Under a bypass valve's ball, this part closes the body, seats the ball's spring and keeps the ball on its axis. Heights run up into the body from its bottom face.

- Body: recess 24.6 mm across and 3.4 mm high, then M24 x 1.5 thread to 15.5 mm; bore 22.5 mm above.
- O-ring in the recess: 20.24 x 2.62 mm.
- Ball: 10.32 mm, centre at 25.5 mm when shut; it drops 2 mm.
- Spring: 9.3 mm outside, 12.5 mm long when fitted, meeting the ball at 21.9 mm.
- Valve seat: underside at 27 mm. It must not stop the plug from tightening.
- Water enters the bore sideways at 21 mm. Up to 41 l/min must reach the ball, or pass round the plug to an outlet opposite.
- Proof load: 300 bar on the recess, 14.3 kN.

Yearly need: 20,000.

One turned piece of C360 brass, from 27 mm hexagon bar, does all three jobs.

Its 17 mm nose ends at 26.6 mm, 0.4 mm short of the seat, so the head tightens on the body first. Round the nose, a 2.75 mm gap lets water pass to the outlet. Inside, an 11.5 mm bore guides the ball with 1.2 mm of play. A 9.8 mm pocket below it centres the spring, with its floor at 9.4 mm.

Two 6 mm cross drillings, 4 mm below the nose's end, make four openings of 113 mm² in all. The lowered ball stands in front of them all, with only 0.6 mm between its middle and the bore, so the flow at 41 l/min needs a test.

The 20.3 mm neck leaves 2.15 mm for the O-ring, an 18% squeeze, and serves as the thread's run-out.

The part in FreeCAD (millimetres):

```python
"""Bottom plug, drawn head up: z = 0 is the head's face on the body, and the nose points down, so the brief's heights are -z.

BODY_Z, SEAT_Z, BALL_Z and BYPASS_SPRING_Z are heights in the valve from the head's outer face, 7.5 below the body's bottom face.
"""

import FreeCAD as App
import Part
from FreeCAD import Vector
from math import cos, radians, sin, sqrt, tan

BREAK = 0.3
END_PLAY = 0.4  # below the valve seat, so that the plug tightens on its head
TAN30, POINT = tan(radians(30)), tan(radians(31)) / 2  # chamfers; a drill's point, in diameters
THREAD_D, THREAD_PITCH = 24, 1.5
START = 0.7  # a thread's chamfer, in pitches
AF, HEAD, SHANK = 27, 7.5, 13
NECK_D, RECESS = 20.3, 3.4
BODY_Z = HEAD
SEAT_Z = 34.5
BALL_D = 10.32
SEAT_MOUTH_D = 10
SEAT_CONE = radians(25)  # from the axis; the ball seals on a circle of 9.35
SPRING_OUTER, SPRING_WIRE, SPRING_FITTED = 9.3, 1, 12.5
BALL_Z = SEAT_Z + SEAT_MOUTH_D / 2 / tan(SEAT_CONE) - BALL_D / 2 / sin(SEAT_CONE)
BYPASS_SPRING_Z = BALL_Z - sqrt(BALL_D**2 - (SPRING_OUTER - 2 * SPRING_WIRE) ** 2) / 2 - SPRING_FITTED
NOSE_D, NOSE_END = 17, SEAT_Z - END_PLAY - BODY_Z
NOSE_BORE_D, NOSE_BORE_L = 11.5, 11
POCKET_D, POCKET_DEPTH = 9.8, BODY_Z + NOSE_END - BYPASS_SPRING_Z
CROSS_D, CROSS_AT = 6, 4


def turned(outline):
    """Revolves an outline of (radius, height), closed along the axis, about z."""
    points = list(dict.fromkeys([(0, outline[0][1]), *outline, (0, outline[-1][1])]))
    wire = Part.makePolygon([Vector(r, 0, z) for r, z in points + points[:1]])
    return Part.Face(wire).revolve(Vector(0, 0, 0), Vector(0, 0, 1), 360)


def drilled(d, depth, z):
    """A drill's hole, going up from z."""
    return turned([(d / 2, z), (d / 2, z + depth), (0, z + depth + POINT * d)])


def hexagon_envelope(af, height):
    """The 30 degree chamfers of a hexagon; the one on the bearing side only takes the corners off."""
    bearing, top, corner = 0.53 * af, 0.47 * af, 0.6 * af
    return [(bearing, 0), (corner, (corner - bearing) * TAN30), (corner, height - (corner - top) * TAN30), (top, height)]


def hexagon(af, height):
    r = af / 2 / cos(radians(30))
    corners = [Vector(r * cos(radians(a)), r * sin(radians(a)), 0) for a in range(0, 360, 60)]
    prism = Part.Face(Part.makePolygon(corners + corners[:1])).extrude(Vector(0, 0, height))
    return prism.common(turned(hexagon_envelope(af, height)))


def shank_outline():
    """From the thread's tip to the head, with the neck."""
    r, c, neck = THREAD_D / 2, START * THREAD_PITCH, NECK_D / 2
    return [(r - c, -SHANK), (r, c - SHANK), (r, -RECESS), (neck, -RECESS), (neck, 0)]


plug = hexagon(AF, HEAD).fuse(turned(shank_outline()))
plug = plug.fuse(turned([(NOSE_D / 2 - BREAK, -NOSE_END), (NOSE_D / 2, BREAK - NOSE_END), (NOSE_D / 2, -SHANK)]))
plug = plug.cut(drilled(NOSE_BORE_D, NOSE_BORE_L, -NOSE_END))  # guides the ball
pocket = Part.makeCylinder(POCKET_D / 2, POCKET_DEPTH, Vector(0, 0, -NOSE_END))
plug = plug.cut(pocket)  # seats the spring
for axis in (Vector(0, 1, 0), Vector(1, 0, 0)):
    start = Vector(0, 0, CROSS_AT - NOSE_END) - axis * NOSE_D
    cross = Part.makeCylinder(CROSS_D / 2, 2 * NOSE_D, start, axis)
    plug = plug.cut(cross)

result = plug.removeSplitter()
Part.show(result)
```
